- Function: lead liquid R-134a from the condenser's lowest tube to the filter drier in a refrigerated bath.
- Datum: the drier's mouth, which opens forward along +X. Its socket is 8.1 mm in bore and 8 mm deep, with a step at the bottom.
- The condenser tube's mouth is at X 62, Y −24, at the same height. It opens towards +Y, with an 8.1 mm bore.
- The drier is held by a valve fixed to the same base as the condenser, so the ends don't move against each other. The line goes into the condenser first; the drier is then slid onto it along +X, and only then is the valve screwed down.
- Room: the side panel is at Y 19, the base floor 29 mm below the axis.
- Up to 18 bar; refrigerant and ester oil inside, room air outside.
- No leak is allowed over the machine's life.
- 2,000 are needed a year.

The two mouths lie at one height and at right angles, and neither moves once the valve is screwed down. The line can therefore be short, with a single 90° bend and no flexible loop.

It is soft copper tube, 8 × 0.8 mm, bent on a CNC bender. Copper suits the refrigerant and brazes well.

- **Ends:** 8 mm tube in 8.1 mm bores leaves 0.05 mm all round for the braze. Each end goes in 8 mm, and at the drier it meets the step.
- **Bend:** 16 mm radius, twice the diameter. The short leg measures 32 mm to the corner. The bend uses 16 mm and the joint 8 mm, which leaves 8 mm of straight tube outside the socket. A 24 mm radius would leave none.
- **Wall:** 18 bar gives 1.8 × 6.4 / (2 × 0.8) = 7 MPa.

CAD program (OpenSCAD, mm):

```openscad
// Liquid line.

$fn = 96;
eps = 0.01;

LINE = [8, 0.8, 16];  // diameter, wall, bend radius
SOCKET = 8;
TUBE_PITCH = 36;
CORE_X = 173;
TUBE_END_Y = 150;
LINE_Y = 174;
ROW_X = [CORE_X - TUBE_PITCH / 2, CORE_X + TUBE_PITCH / 2];
DRIER_AT = [93, LINE_Y];

LIQUID_PATH = [
    [-SOCKET, 0],
    [ROW_X[0] - DRIER_AT.x, 0],
    [ROW_X[0] - DRIER_AT.x, TUBE_END_Y - SOCKET - LINE_Y]
];

// Solid rod along +x, round the bend and down -y; extra lengthens both ends.
module route(points, radius, d, extra = 0) {
    start = points[0];
    corner = points[1];
    end = points[2];
    bend = corner - [radius, radius];

    translate([start.x - extra, start.y, 0])
        rotate([90, 0, 90])
            linear_extrude(bend.x - start.x + extra + eps)
                circle(d = d);

    translate([bend.x, bend.y, 0])
        rotate_extrude(angle = 90)
            translate([radius, 0])
                circle(d = d);

    translate([corner.x, bend.y + eps, 0])
        rotate([90, 0, 0])
            linear_extrude(bend.y - end.y + extra + eps)
                circle(d = d);
}

module pipe(points, d, wall, radius) {
    difference() {
        route(points, radius, d);
        route(points, radius, d - 2 * wall, extra = 1);
    }
}

pipe(LIQUID_PATH, LINE[0], LINE[1], LINE[2]);
```
